- Job: hinge pin at the root of a claw finger on a desktop robot arm. The finger turns on it.
- Datum: middle of the fork, on the pin's axis; mm.
- Fork: aluminium, outer faces at ±11, inner faces at ±5.1, both cheeks bored Ø4.
- Finger: 10 wide, with a bronze bush of bore 4.03 over its full width.
- Far end: closed by a cap with a Ø7.5 head and an M2.5 stem 4.2 long, screwed into the pin.
- Load: the finger's gear has a pitch radius of 8 and passes 0.9 N m at most.
- Motion: 65° back and forth, slow, greased.
- Both ends show, and students touch them. The finger must come off with hand tools.
- Three in each arm, 450 a year.

The gear pushes with 0.9 / 0.008 = 112 N, about 120 N along the tooth's pressure line. Taken as a point load midway between the cheeks, that bends a 4 mm pin to about 120 × 10.2 / 4 / 6.3 = 49 MPa. Plain 303 stainless carries it unhardened, turns well and won't rust under fingers.

The shank is 3.99 mm, so it slides into the fork by hand and runs in the bush with 0.04 mm of play. It is 22 mm long, equal to the fork's width, so the cap comes down on cheek and pin end together.

One end has a head of 7.5 mm, 2 mm high with a rounded edge, to match the cap. The other is tapped M2.5, 4.8 deep. That takes the whole stem, and the thread stays inside the 5.9 mm cheek, away from the span that bends; only the drill's tip passes it, by 0.2 mm. One lathe setup turns it from bar.

The pin turns freely in the fork. If its head and the cap's were both smooth and round, a driver could neither hold the pin nor unscrew the cap, and the finger wouldn't come off with ordinary hand tools. So the pin's head has a screwdriver slot 1 mm wide and 1 mm deep, which leaves 1 mm of head under it. The slot is milled after parting off and deburred for the students' fingers. The cap's designer is asked for the same slot, 1 mm wide and 1 mm deep, across the cap's head; the finger comes off only when both have it.

The model, in build123d:

```python
"""Root pin. The origin is under the head, on the fork's outer face, 11 from the brief's datum; z points out through the head."""

from math import radians, tan
from build123d import *

PITCH = {2: 0.4, 2.5: 0.45, 3: 0.5, 4: 0.7, 5: 0.8, 6: 1}
G6 = 0.01
ARM_HALF = 11
PIN_D, PIN_HEAD, PIN_HEIGHT = 4, 7.5, 2
PIN_THREAD = 2.5
PIN_SOCKET = 4.8
SLOT_WIDTH, SLOT_DEPTH = 1, 1  # for a screwdriver, which holds the pin while the cap is turned
FLIP = Rot(180, 0, 0)


def spots(points, z, down=False):
    """Places at the given x and y on a face that looks up, or down."""
    return [Pos(x, y, z) * (FLIP if down else Location()) for x, y in points]


def outline(corners, plane=Plane.XY):
    """A sketch through the corners. A third number is a corner's radius, or its chamfer if negative."""
    with BuildSketch() as sketch:
        turn = sum(a[0] * b[1] - b[0] * a[1] for a, b in zip(corners, [*corners[1:], corners[0]]))
        Polygon(*[c[:2] for c in (corners if turn > 0 else corners[::-1])], align=None)
        for x, y, size in (c for c in corners if len(c) == 3):
            corner = sketch.vertices().sort_by_distance((x, y, 0))[0]
            fillet(corner, size) if size > 0 else chamfer(corner, -size)
    return plane * sketch.sketch


def half_section(*corners):
    """Corners as (radius, z), for a revolve about z."""
    return outline(corners, Plane.XZ)


def Bore(*steps, lead=0, point=False):
    """A hole down from its place, in steps of (diameter, depth), with a lead-in and a drill's point if asked for."""
    rim, top = [(0, 0), (steps[0][0] / 2 + lead, 0)], lead
    for diameter, depth in steps:
        rim += [(diameter / 2, -top), (diameter / 2, -depth)]
        top = depth
    rim.append((0, -top - point * steps[-1][0] / 2 / tan(radians(70))))
    wire = Wire.make_polygon([(r, 0, z) for r, z in dict.fromkeys(rim)])
    return BasePartObject(Solid.revolve(Face(wire), 360, Axis.Z), mode=Mode.SUBTRACT)


def Tapped(size, depth, point=True):
    return Bore((size, depth), (size - PITCH[size], depth + 2 * PITCH[size]), point=point)


length = 2 * ARM_HALF

radius = (PIN_D - G6) / 2
with BuildPart() as pin:
    revolve(half_section((0, PIN_HEIGHT), (PIN_HEAD / 2, PIN_HEIGHT, 0.8), (PIN_HEAD / 2, 0), (radius, 0), (radius, -length, -0.2), (0, -length)), Axis.Z)
    with Locations(*spots([(0, 0)], -length, down=True)):
        Tapped(PIN_THREAD, PIN_SOCKET)
    # the slot runs right across the head; deburr its edges
    with Locations((0, 0, PIN_HEIGHT)):
        Box(PIN_HEAD + 1, SLOT_WIDTH, 2 * SLOT_DEPTH, mode=Mode.SUBTRACT)

result = pin.part
```
